- Stiffens the 2 mm floor plate of a small quadcopter from below, so that its motors don't sag.
- Datum: craft centre, x right, y to the nose; top face against the plate.
- Four motors above it at (±109, ±89), each turned inboard along a line at 48° to x: M3 screws at radius 8 (45 and 225° from that line) and 9.5 (135 and 315°), and an 8 mm hole.
- Outer fixing to the plate: two M3 screws per corner, 84.5 mm from the motor axis, 6° to each side of that line.
- M3 screws also pass at (±28, ±56), (±36, 0), (±27, ±39) and (±18, −53).
- Screw heads of 5.7 mm hang from the plate at (±15.25, ±15.25) and must stay free.
- Loads: 7.8 N lift at each motor; 100 N down, shared by posts at (±36, 0) and carried off at (±28, ±56).
- Low mass; 200 needed yearly.

Thickness buys stiffness here, so the cross is 3 mm phenolic laminate, milled from sheet. Its 12 mm arms are more than twice as stiff as an 18 mm strip of the 2 mm plate above.

The weakest arm section is where the root radius ends, 74 mm from the motor. With no help from the plate, 7.8 x 74 = 577 N·mm on 12 x 3² / 6 = 18 mm³ gives 32 MPa, against about 100.

Outboard of the motor the arm carries little and narrows to 9 mm. It ends in a short crossbar for the two corner screws.

The centre is a frame of 68 x 124 mm with 12 mm rails. Its 44 x 100 mm window leaves the hanging screw heads free and saves mass. Round ears reach out to the posts at x = ±36. The rails take the 100 N push together with the plate, which a load test should confirm. Four 14 mm holes lighten the arm roots.

The part in CadQuery (millimetres):

```python
"""Arm cross."""

import math
import cadquery as cq

ROTOR_X, ROTOR_Y = 109, 89
QUADRANTS = [(-1, 1), (1, 1), (1, -1), (-1, -1)]
SCREW_HOLE = 3.2
POST_CIRCLE_R = 84.5
DECK_POSTS = [(-36, 0), (36, 0)]  # these two posts bring the 100 N push down to the cross
ARM_ANGLE = 48
CORNER_SCREW_SPREAD = 6  # degrees to each side of the arm's line
ARM_T, ARM_W, ARM_TIP_W, ARM_PAD_R = 3, 12, 9, 13
CROSS_W, CROSS_L, CROSS_WINDOW_W, CROSS_WINDOW_L, CROSS_R = 68, 124, 44, 100, 3
CROSS_EAR_R, ARM_ROOT_R = 6, 12
ROOT_HOLE_D, ROOT_HOLE_X, ROOT_HOLE_Y = 14, 35, 21  # lightens the cross and the floor at each arm's root
CAGE_POST_X, CAGE_POST_Y = 28, 56
MOTOR_HOLE_SPANS = (16, 19)  # the 16 x 19 M3 cross of 22 mm motors
CLIP_HOLE = 8
COMPUTER_HOLE_X = 27
COMPUTER_HOLE_Y = 39
FAN_Y = -55
FAN_FOOT_X = 18
FAN_FOOT_DY = 2


def four(x, y):
    return [(sx * x, sy * y) for sx, sy in QUADRANTS]


def on_ring(angle, radius=POST_CIRCLE_R):
    """A point on a circle round the front right motor, its angle taken from x."""
    return ROTOR_X + radius * math.cos(math.radians(angle)), ROTOR_Y + radius * math.sin(math.radians(angle))


ROTORS = four(ROTOR_X, ROTOR_Y)
INBOARD = [math.degrees(math.atan2(-sy * math.sin(math.radians(ARM_ANGLE)), -sx * math.cos(math.radians(ARM_ANGLE)))) for sx, sy in QUADRANTS]
MOTORS = [cq.Location(cq.Vector(x, y, 0), cq.Vector(0, 0, 1), turn) for (x, y), turn in zip(ROTORS, INBOARD)]
CORNER_SCREWS = [p for side in (-1, 1) for p in four(*on_ring(ARM_ANGLE + side * CORNER_SCREW_SPREAD))]
BASE_HOLES = [(MOTOR_HOLE_SPANS[k % 2] / 2 * math.cos(math.radians(45 + 90 * k)), MOTOR_HOLE_SPANS[k % 2] / 2 * math.sin(math.radians(45 + 90 * k))) for k in range(4)]
MOTOR_SCREWS = [(motor * cq.Location(cq.Vector(x, y, 0))).toTuple()[0][:2] for motor in MOTORS for x, y in BASE_HOLES]
CAGE_POSTS = four(CAGE_POST_X, CAGE_POST_Y)
COMPUTER_SCREWS = four(COMPUTER_HOLE_X, COMPUTER_HOLE_Y)
FAN_FEET = [(side * FAN_FOOT_X, FAN_Y + FAN_FOOT_DY) for side in (-1, 1)]

root = ROTOR_Y / math.sin(math.radians(ARM_ANGLE))
tip = POST_CIRCLE_R * math.cos(math.radians(CORNER_SCREW_SPREAD))
spread = 2 * POST_CIRCLE_R * math.sin(math.radians(CORNER_SCREW_SPREAD))

# One arm, with its motor at the origin and its root along +x
arm = (
    cq.Workplane("XY")
    .box(root, ARM_W, ARM_T, centered=(False, True, False))
    .union(cq.Workplane("XY", origin=(-tip, 0, 0)).box(tip, ARM_TIP_W, ARM_T, centered=(False, True, False)))
    .union(cq.Workplane("XY").circle(ARM_PAD_R).extrude(ARM_T))
    .union(cq.Workplane("XY", origin=(-tip, 0, 0)).slot2D(spread + ARM_TIP_W, ARM_TIP_W, 90).extrude(ARM_T))
    .edges("|Z")
    .edges(cq.selectors.BoxSelector((-tip, -ARM_W / 2 - 1, -1), (root / 2, ARM_W / 2 + 1, ARM_T + 1)))
    .fillet(CROSS_R)
)

# The frame, with an ear round each deck post
ears = cq.Workplane("XY").slot2D(DECK_POSTS[1][0] - DECK_POSTS[0][0] + 2 * CROSS_EAR_R, 2 * CROSS_EAR_R).extrude(ARM_T)
cross = (
    cq.Workplane("XY")
    .box(CROSS_W, CROSS_L, ARM_T, centered=(True, True, False))
    .edges("|Z")
    .fillet(CROSS_R)
    .union(ears)
)
for motor in MOTORS:
    cross = cross.union(arm.val().moved(motor))

# Arm roots, then the corners between ears and arms
cross = (
    cross.edges("|Z")
    .filter(lambda e: abs(abs(e.Center().x) - CROSS_W / 2) < 0.01 and abs(e.Center().y) < CROSS_L / 4)
    .fillet(ARM_ROOT_R)
)
cross = (
    cross.edges("|Z")
    .filter(lambda e: abs(e.Center().x) > CROSS_W / 2 + 1 and abs(e.Center().y) < CROSS_EAR_R - 0.5)
    .fillet(CROSS_R)
)

window = (
    cq.Workplane("XY")
    .rect(CROSS_WINDOW_W, CROSS_WINDOW_L)
    .extrude(ARM_T)
    .edges("|Z")
    .fillet(ARM_ROOT_R)
)

result = (
    cross.cut(window)
    .faces(">Z")
    .workplane(origin=(0, 0, 0))
    .pushPoints(four(ROOT_HOLE_X, ROOT_HOLE_Y))
    .hole(ROOT_HOLE_D)
    .faces(">Z")
    .workplane(origin=(0, 0, 0))
    .pushPoints([*CORNER_SCREWS, *MOTOR_SCREWS, *CAGE_POSTS, *DECK_POSTS, *COMPUTER_SCREWS, *FAN_FEET])
    .hole(SCREW_HOLE)
    .faces(">Z")
    .workplane(origin=(0, 0, 0))
    .pushPoints(ROTORS)
    .hole(CLIP_HOLE)
)
```
